- Spreads the load of a large vacuum gripper from a robot's narrow wrist to the gripper's two main rails.
- Robot side: the end of a round spacer, 112 mm across with a 56 mm bore. It has six through holes for M10 screws, 42 mm from the centre at 0, ±35, 180 and 180 ±35 degrees. Two 8 mm dowels stand out 12 mm at ±90 degrees on the same radius.
- Gripper side: two aluminium profiles, 40 mm wide and 2,030 mm long, parallel to the spacer's line from 0 to 180 degrees, with their middles 80 mm either side of the centre. Each has an 8 mm slot along its middle for M8 slot nuts.
- Gripper and sheet weigh up to 85 kg. Count on twice that in motion, and on 1,500 N m of twist about the centre.
- The wrist carries this plate too, so spare weight is unwelcome.
- Annual quantity 1,500.

The rails' outer edges lie 200 mm apart, and that sets the width. I make the plate 560 mm long, so that each rail is held by four M8 screws at 170 and 250 mm either side of the centre. That long grip keeps the rails from rocking.

It is laser-cut aluminium, 20 mm thick. With twice the 85 kg, each end carries 834 N about 210 mm out. At the inner end of the windows this bends the plate with only some 10 MPa, so it stays stiff. The thickness also gives the dowels blind holes 14 mm deep.

Two windows that widen outward take about 1.1 kg out of the middle, where no screw sits. A 56 mm hole continues the spacer's bore.

Six M10 screws clamp the plate to the spacer. The aluminium under their heads bears about 27 kN each, so friction holds 6 x 27 x 0.15 x 0.042 m = 1.0 kN m of the 1.5 asked. The two dowels take the rest, about 6 kN each, and put the gripper back in the same place.

CAD program (CadQuery, mm):

```python
"""Adapter plate."""

import math
import cadquery as cq

CLEARANCE = {3: 3.4, 4: 4.5, 5: 5.5, 6: 6.6, 8: 9, 10: 11, 12: 13.5, 16: 17.5, 20: 22}
EDGE_BREAK = 0.5
DOWEL = (8, 24)
CENTRE = (0, 0)


def polar(radius, angle, about=CENTRE):
    return about[0] + radius * math.cos(math.radians(angle)), about[1] + radius * math.sin(math.radians(angle))


def ring_of(count, circle, first=0, about=CENTRE):
    return tuple(polar(circle / 2, first + 360 * k / count, about) for k in range(count))


def grid(us, vs):
    return tuple((u, v) for u in us for v in vs)


def dowel_holes(points, play=0.03):
    """Half of each dowel is pressed into one piece, and half slides into the other."""
    d, length = DOWEL
    r, depth = (d + play) / 2, length / 2 + 2
    drill = (
        cq.Workplane("XZ")
        .polyline([(0, 0), (r, 0), (r, depth), (0, depth + 0.6 * r)])
        .close()
        .revolve(360, (0, 0, 0), (0, 1, 0))
        .val()
    )
    return cq.Workplane("XY").pushPoints(points).eachpoint(lambda place: drill.moved(place))


SPACER_BORE = 56
ADAPTER = 20
ADAPTER_LENGTH, ADAPTER_WIDTH, ADAPTER_CORNER = 560, 200, 15
ADAPTER_WINDOW = ((100, -28), (225, -54), (225, 54), (100, 28))
WINDOW_CORNER = 12
INNER_RAILS = (-80, 80)
TOOL_CIRCLE = 84
TOOL_SCREWS = tuple(polar(TOOL_CIRCLE / 2, side + off) for side in (0, 180) for off in (-35, 0, 35))
ADAPTER_SCREWS = grid((-250, -170, 170, 250), INNER_RAILS)
ADAPTER_DOWELS = ring_of(2, TOOL_CIRCLE, 90)

# Too large to tumble: both edges of its outline are chamfered.
plate = (
    cq.Workplane("XY")
    .box(ADAPTER_LENGTH, ADAPTER_WIDTH, ADAPTER, centered=(True, True, False))
    .edges("|Z")
    .fillet(ADAPTER_CORNER)
    .faces("|Z")
    .edges()
    .chamfer(EDGE_BREAK)
)

window_sketch = cq.Sketch().polygon([*ADAPTER_WINDOW, ADAPTER_WINDOW[0]]).vertices().fillet(WINDOW_CORNER)
window = cq.Workplane("XY").placeSketch(window_sketch).extrude(ADAPTER)
plate = plate.cut(window).cut(window.rotate((0, 0, 0), (0, 0, 1), 180))

plate = (
    plate.faces(">Z")
    .workplane(origin=(0, 0, ADAPTER))
    .tag("top")
    .hole(SPACER_BORE)
    .workplaneFromTagged("top")
    .pushPoints(TOOL_SCREWS)
    .hole(CLEARANCE[10])
    .workplaneFromTagged("top")
    .pushPoints(ADAPTER_SCREWS)
    .hole(CLEARANCE[8])
)

result = plate.cut(dowel_holes(ADAPTER_DOWELS))
```
